- Left wall of an instrument rack inside a coater's cabinet. It also helps to carry a drip tray behind the upper instruments.
- Datum: depth from the rack's front edge, height from the cabinet's floor plate, in mm.
- Floor: M5 threads at depths 30 and 370, 14 to the left of the shelves' ends.
- Shelves to be spot-welded on: three 400 deep with their tops at 27, 169 and 311, and one 220 deep at 418. Each offers an upright strip 4 to 20 below its top.
- The instruments weigh 21 kg, shared with the right wall.
- Drip tray, to be welded on: underside at 374, front wall at depth 266, back at 598. It passes over this wall to the left. Full of water it weighs 2.7 kg; the right wall bears half.
- Dry, apart from leaks. 30 a year.

The wall's outline follows what it carries. It is 400 deep up to the third shelf at 311. Above that only the front 220 rise to 418, for the short shelf. From there an arm runs back to depth 350, with its top at 374 for the drip tray.

The arm is weakest just behind its step, where it is 23.5 high. Half the full tray, 13 N, acts 170 further back: 13 x 170 / (2 x 23.5² / 6) = 12 MPa. The step stands 4 ahead of the tray's front wall.

It is DC01 sheet, 2 thick, laser-cut and folded once. The foot, 22 wide, points outward: turned inward, its two screws would lie under the lowest shelf.

Two windows of 300 x 60 and one of 160 x 50 keep clear of the shelves' weld strips. Beside the large ones 50 remain at each side, which bear half the instruments with 105 N / (2 x 50 x 2) = 0.5 MPa.

The model, in CadQuery:

```python
"""Left rack side.

x runs forward from the middle of the depth, so that the rack's front edge lies at x = 200.
y is the height from the floor plate; z points left, out of the rack, from the wall's inner face.
"""

import math

import cadquery as cq

SIDES = (-1, 1)
CLEAR = {3: 3.4, 4: 4.5, 5: 5.5, 6: 6.6, 8: 9}
FRAME_Z0 = 85
TUBE = 40
FLOOR_T = 3
FLOOR_Z = FRAME_Z0 + TUBE + FLOOR_T
RACK_Y = -70
RACK_W = 240
RACK_D = 400
RACK_T = 2
SHELF_ZS, RACK_FEET = (155, 297, 439, 546), (268, 340)
METER_Y = -90
METER_SHELF_D = 220
DRIP_YS = (-4, 328)
DRIP_Z = 502
DRIP_H = 18
DRIP_ARM = 80


def slab(w, h, r, z0, z1, points=((0, 0),)):
    return (
        cq.Workplane("XY", origin=(0, 0, z0))
        .pushPoints(points)
        .rect(w, h)
        .extrude(z1 - z0)
        .edges("|Z")
        .fillet(r)
    )


def fold(y, length, t, leg):
    """A flange bent outward (+z), with an inside radius of t, from the lower edge at y of a sheet that lies on z = 0."""
    mid = math.sqrt(0.5)
    return (
        cq.Workplane("YZ", origin=(0, y, 2 * t))
        .moveTo(0, -2 * t)
        .threePointArc((-2 * t * mid, -2 * t * mid), (-2 * t, 0))
        .lineTo(-2 * t, leg)
        .lineTo(-t, leg)
        .lineTo(-t, 0)
        .threePointArc((-t * mid, -t * mid), (0, -t))
        .close()
        .extrude(length / 2, both=True)
    )


side = -1

t, half, step = RACK_T, RACK_D / 2, METER_Y + METER_SHELF_D / 2
low, high, tray = (z - FLOOR_Z for z in (*SHELF_ZS[2:], DRIP_Z))
lap = [(DRIP_YS[0] - RACK_Y - 4, tray), (DRIP_YS[0] - RACK_Y - 4, tray + DRIP_H)]
arm = [(step, tray - 30), (DRIP_ARM - RACK_Y, tray - 10), (DRIP_ARM - RACK_Y, tray)]
arm += [*lap, (step, high)]  # the drip tray lies on the left arm
outline = [(-half, 2 * t), (half, 2 * t), (half, low), (step, low), *arm, (-half, high)]

wall = (
    cq.Workplane("XY")
    .polyline([(side * x, y) for x, y in outline])
    .close()
    .extrude(t)
    .edges("|Z")
    .filter(lambda e: e.Center().y > low - 1)
    .fillet(4)
)
wall = wall.union(fold(2 * t, RACK_D, t, 18))
wall = wall.cut(slab(300, 60, 10, 0, t, [(0, z - FLOOR_Z + 55) for z in SHELF_ZS[:2]]))
wall = wall.cut(slab(160, 50, 10, 0, t, [(side * METER_Y, low + 45)]))

feet = (
    cq.Workplane("XZ", origin=(0, 0, (RACK_FEET[0] - RACK_W) / 2))
    .pushPoints([(s * RACK_FEET[1] / 2, 0) for s in SIDES])
    .circle(CLEAR[5] / 2)
    .extrude(-t)
)
wall = wall.cut(feet)

result = wall
```
